- The pivot at the hip end of a leg exerciser: it joins the swinging thigh frame to the base.
- All distances are from the middle of the joint, the same on both sides.
- Base lug: 30 mm wide, with two plain polymer bushes of 10 mm bore, each 10 mm long with its flange. Their flanges end at 16 mm.
- Thigh frame: two steel cheeks bored 10 mm, from 16.5 to 20.5 mm.
- Load: about 350 N across the pin, from a 30 kg leg and part of the frames in deep flexion.
- Motion: about 100° back and forth, once every few minutes, 10 hours a day.
- Service: it must come out without damage, with hand tools.
- Volume: 200 a year.

The bushes and cheeks fix the diameter at 10 mm; the load would allow less. Half of 350 N acts about 7.5 mm from the middle of a bush, which gives 1.3 N m and 13 MPa.

What remains open is how the pin stays in. A plain pin with a groove at each end takes two E-clips, comes out either way and needs no thread. The grooves are 8 mm in diameter and 1.1 mm wide. Their inner edges lie 42 mm apart, against 41 mm over the cheeks, so the clips never squeeze the joint. Beyond each groove a collar of 2.5 mm, 1.9 mm of it at full diameter, backs the clip, which makes the pin 49.2 mm long. Its ends are chamfered 0.6 mm to find the bushes.

It is turned on a centre from free-cutting steel to 9.96 mm, which runs freely in the polymer, and zinc plated against disinfectant.

The part in CadQuery (millimetres):

```python
"""Hip pin."""

import cadquery as cq

HIP_LUG_W = 30
HIP_PIN_D = 10
CHEEK_T = 4
PLAY = 0.5
BUSH_FLANGE = 1
FIT = 0.04


def half_section(outside):
    """For a revolve about z: (radius, z) along the outside, closed along the axis."""
    return cq.Workplane("XZ").polyline(outside + [(0, outside[-1][1]), (0, outside[0][1])]).close()


def clipped_pin(d, grip, groove_d, groove_w):
    """Outline of a pin with an E-clip groove (DIN 6799) at each end of its grip."""
    r, end = (d - FIT) / 2, grip / 2 + groove_w + 2.5
    top = [(r, grip / 2), (groove_d / 2, grip / 2), (groove_d / 2, grip / 2 + groove_w), (r, grip / 2 + groove_w), (r, end - 0.6), (r - 0.6, end)]
    return [(x, -z) for x, z in top[::-1]] + top


HIP_CHEEK_Y = HIP_LUG_W / 2 + BUSH_FLANGE + PLAY
HIP_GRIP = 2 * (HIP_CHEEK_Y + CHEEK_T + PLAY)
HIP_PIN = clipped_pin(HIP_PIN_D, HIP_GRIP, 8, 1.1)

result = half_section(HIP_PIN).revolve(360, (0, 0, 0), (0, 1, 0))
```
